In a drone's landing gear, a link joins a servo-driven crank to the leg. It needs designing for these conditions:

- Two 5 mm pins, 58 mm apart, each held in a fork with a 6 mm gap. The leg's fork has its floor 5.8 mm from the pin. The floor faces the link's end, 44° off the line between the pins on the shaft's side with the leg down, and turns to as much as 37° on the other side as the leg rises.
- The crank's shaft, 12 mm in diameter, runs through the link's plane. With the leg raised it lies on the line between the pins, 19.5 mm from the crank's pin, and the link must pass round it.
- Hard landing: 1,540 N of compression between the pins.
- A spring of 0.8 mm wire hooks on 32 mm from the crank's pin, 2.3 mm off the line on the shaft's side, and pulls with 9 N.
- Slow movement, outdoors, no lubrication.
- Quantity: 300 a year.

A straight bar would hit the shaft, so the link bows round it. The notch has a 7 mm radius, 1 mm more than the shaft.

The bow pays for this in bending. Its section runs from 7 to 18 mm off the pin line, 11 mm deep and 5.8 mm thick, with its middle 12.5 mm from the load. Compression adds 1,540 / 63.8 = 24 MPa, and bending 1,540 × 12.5 / 117 = 165 MPa if the bar were straight. So tight a bend crowds the stress at the notch: for a curved bar of 7 mm inner and 18 mm outer radius the neutral radius is 11 / ln(18 / 7) = 11.65 mm, which raises the bending stress there 1.43 times, to 235 MPa. The total of about 260 MPa calls for 7075-T6, which yields at about 500 MPa; 6061-T6 yields at about 275 MPa and would leave almost no margin.

The 5.8 mm thickness leaves 0.1 mm on each side in the forks. The eyes have a 4.8 mm outer radius, which clears the leg fork's floor by 1 mm with the leg down, and 5.03 mm bores. On the bow's side, though, the radius at the leg's end is centred 1.44 mm off the pin. As the leg rises this corner turns to the floor, and the gap falls to 5.8 - 4.8 - 1.44 × sin 37° = 0.13 mm, which ordinary milling tolerances on the two parts can use up. Before the link is made, this corner's radius must grow from 4.8 to 6 mm, which leaves 0.4 mm.

A wire hook cannot close round 5.8 mm of metal, so the link is milled from both faces to a 1.8 mm web around a 2.5 mm hole. Both eyes are reamed in one set-up to keep them parallel.

CAD program (CadQuery, mm):

```python
"""Link. From the crank's pin along x; it bows round the crank's shaft, which it meets with the leg up."""

import cadquery as cq

PLAY = 0.1  # on each side of the link in its fork
CLOSE_PLAY = 0.03
CRANK = 19.5
LINK = 58
FORK_GAP = 6
LINK_R = 4.8
LINK_NOTCH = 7
LINK_BOW = 18
LINK_PIN_D = 5
LINK_T = FORK_GAP - 2 * PLAY
LOCK_EYE = (32, -2.3)
LOCK_EYE_D = 2.5
LOCK_WEB = 1.8
LOCK_RECESS = 6

link = (
    cq.Workplane("XY")
    .polyline([
        (-LINK_R, -LINK_R),
        (LINK + LINK_R, -LINK_R),
        (LINK + LINK_R, LINK_R),
        (CRANK + LINK_NOTCH, LINK_BOW),
        (CRANK - LINK_NOTCH, LINK_BOW),
        (-LINK_R, LINK_R),
    ])
    .close()
    .extrude(LINK_T / 2, both=True)
    .edges("|Z")
    .fillet(LINK_R)
)

notch = (
    cq.Workplane("XY", origin=(CRANK, -LINK_NOTCH, 0))
    .slot2D(4 * LINK_NOTCH, 2 * LINK_NOTCH, 90)
    .extrude(LINK_T, both=True)
)
link = (
    link.cut(notch)
    .edges("|Z")
    .edges(cq.selectors.BoxSelector(
        (CRANK - LINK_NOTCH - 1, -LINK_R - 1, -1),
        (CRANK + LINK_NOTCH + 1, -LINK_R + 1, 1),
    ))
    .fillet(3)
)

pins = (
    cq.Workplane("XY")
    .pushPoints([(0, 0), (LINK, 0)])
    .circle((LINK_PIN_D + CLOSE_PLAY) / 2)
    .extrude(LINK_T, both=True)
)
eye = cq.Workplane("XY").moveTo(*LOCK_EYE).circle(LOCK_EYE_D / 2).extrude(LINK_T, both=True)
link = link.cut(pins).cut(eye)

# a thin web takes the lock spring's hook
recess = (
    cq.Workplane("XY", origin=(LOCK_EYE[0], -LINK_R, LOCK_WEB / 2))
    .slot2D(2 * (LOCK_EYE[1] + LINK_R) + LOCK_RECESS, LOCK_RECESS, 90)
    .extrude(LINK_T)
)
link = link.cut(recess).cut(recess.mirror("XY"))

result = link
```
